The pan motor of a small camera head drives a toothed belt and needs a mount that also sets the belt's tension. Design that mount.

Datum is the motor's axis and its gearhead's face. The gearhead is 16 mm across, with a pilot of 7 × 1.5 mm and three M1.6 threads, 3.5 mm deep, on a 6.5 mm radius. The pinion's teeth begin 3.3 mm above the face and reach 5.5 mm from the axis. The pan axis is 24.1 mm away. A pulley flange round it, 16 mm in radius, dips to 2.3 mm above the gearhead's face.

The mount hangs under two hexagon posts with M3 threads, 16 mm to either side of the motor's axis. Their ends lie 3 mm above the gearhead's face. The motor must move at least 0.5 mm towards and away from the pan axis, then lock. It is reached only from below, and passes a 70 mm bore centred on the pan axis, then a bay in a circuit board. The bay is 41 mm wide, centred on the motor's axis, and begins 14 mm from the pan axis. Belt pull is 18 N standing and 30 N at peak. Twenty a year are needed.

With 3.3 mm between gearhead and pinion, the mount can only be a thin plate. It is 3 mm of 6061, milled and anodised, and leaves 0.3 mm under the teeth.

A 7 mm hole centres the gearhead. The three M1.6 heads would lie partly under the pinion, so they are sunk 1.7 mm. The 1.3 mm left under them lets an M1.6 × 4 screw reach 2.7 mm into the gearhead.

Two slots, 3.4 mm wide, lie on the line through the motor's axis and give 0.7 mm of travel each way. Their screws enter from below, where a straight key can reach them.

The outline follows its neighbours. The back edge is 6 mm from the motor's axis, so even slid fully in it stays 1.4 mm clear of the pulley flange. The far side narrows to a nose 9.3 mm out, so that the plate passes the 70 mm bore. The ends are 20 mm from the motor's axis, and pass the board's bay with 0.5 mm to spare on each side. Corners are rounded 3 mm.

CAD program (OpenSCAD, mm):

```openscad
/*
Motor plate. About the motor's axis. It slides on two slots to tension the pan belt; a straight key reaches both screws from below.
*/

$fn = 96;

CLEAR = [[1.6, 1.8], [2, 2.2], [2.5, 2.7], [3, 3.4]];  // ISO 273
CBORE = [[1.6, 3.4], [2, 4.3], [3, 6]];
EDGE = 0.3;
PAN_MOTOR_PILOT = 7;
PAN_MOTOR_SCREW_R = 6.5;
POST_Y = 16;
TENSION_TRAVEL = 1.4;
PLATE_T = 3;
PLATE_CBORE = 1.7;
PLATE_CORNER_R = 3;
// from the motor's axis
PLATE_BACK = -6;
PLATE_END = [4, 20];
PLATE_NOSE = [9.3, 5];
eps = 0.01;

// Down from z = 0
module blind_hole(d, depth) {
    translate([0, 0, -depth])
        cylinder(h = depth + eps, d = d);
}

// Up from a face that looks down
module lead_in(d, size = EDGE) {
    translate([0, 0, -eps])
        cylinder(h = 2 * size + eps, r1 = d / 2 + size + eps, r2 = d / 2 - size);
}

module counterbored_hole(d, depth, through) {
    blind_hole(lookup(d, CBORE), depth);
    blind_hole(lookup(d, CLEAR), through + eps);
}

module motor_plate_outline() {
    half = [PLATE_NOSE, PLATE_END, [PLATE_BACK, PLATE_END[1]]];
    offset(r = PLATE_CORNER_R)
        offset(delta = -PLATE_CORNER_R)
            polygon(concat(half, [for (i = [2:-1:0]) [half[i][0], -half[i][1]]]));
}

module tension_slot() {
    hull()
        for (side = [-1, 1])
            translate([side * TENSION_TRAVEL / 2, 0])
                circle(d = lookup(3, CLEAR));
}

module plate() {
    difference() {
        linear_extrude(PLATE_T)
            motor_plate_outline();

        translate([0, 0, -eps])
            cylinder(h = PLATE_T + 2 * eps, d = PAN_MOTOR_PILOT);
        lead_in(PAN_MOTOR_PILOT);

        for (angle = [0, 120, 240])
            rotate([0, 0, angle])
                translate([PAN_MOTOR_SCREW_R, 0, PLATE_T])
                    counterbored_hole(1.6, PLATE_CBORE, PLATE_T);

        for (side = [-1, 1])
            translate([0, side * POST_Y, -eps])
                linear_extrude(PLATE_T + 2 * eps)
                    tension_slot();
    }
}

plate();
```
